- Job: joins the upper ends of a tilting bed's two upright rails, so that they bend together.
- Rails: steel box tube, 80 mm deep fore and aft, 40 mm wide, inner faces 610 mm apart. They end 35 mm above this part's middle.
- Room: a side plate lies on each rail's inner face and covers the front 40 mm of its depth. Only the rear 40 mm is free, and a cover lies flat on the rails' rear faces.
- Load: with 800 N on one foot, 595 mm ahead of the rails, one rail is bent and the other is not. The tie passes up to 350 N fore or aft from end to end.
- Indoors, inside covers.
- 30 a year.

Both ends meet flat steel faces, so a straight length of S235 box tube, sawn square and welded in, is enough. It is 610 mm long and has no holes.

The free depth is 40 mm. A 50 x 30 x 2.5 mm tube with its 30 mm side fore and aft fits behind the side plates and stays 10 mm short of the cover. Its 50 mm side stands upright, and still ends 10 mm below the rails' ends, which leaves room for the weld.

With both ends held, 350 N bends it with 350 x 305 = 107 N m. Its section modulus in that direction is about 3,400 mm³, so it sees 32 MPa. It is coated with the welded frame.

CAD program (CadQuery, mm):

```python
"""Tie tube."""

import cadquery as cq

LIGHT_TUBE = (30, 50, 2.5)
RAIL_X = 325
RAIL_IN = RAIL_X - 20


def box_tube(size, length):
    w, h, wall = size
    outer = cq.Workplane("XY").box(length, w, h).edges("|X").fillet(2 * wall)
    bore = cq.Workplane("XY").box(length, w - 2 * wall, h - 2 * wall).edges("|X").fillet(wall)
    return outer.cut(bore)


tube = box_tube(LIGHT_TUBE, 2 * RAIL_IN)

result = tube
```
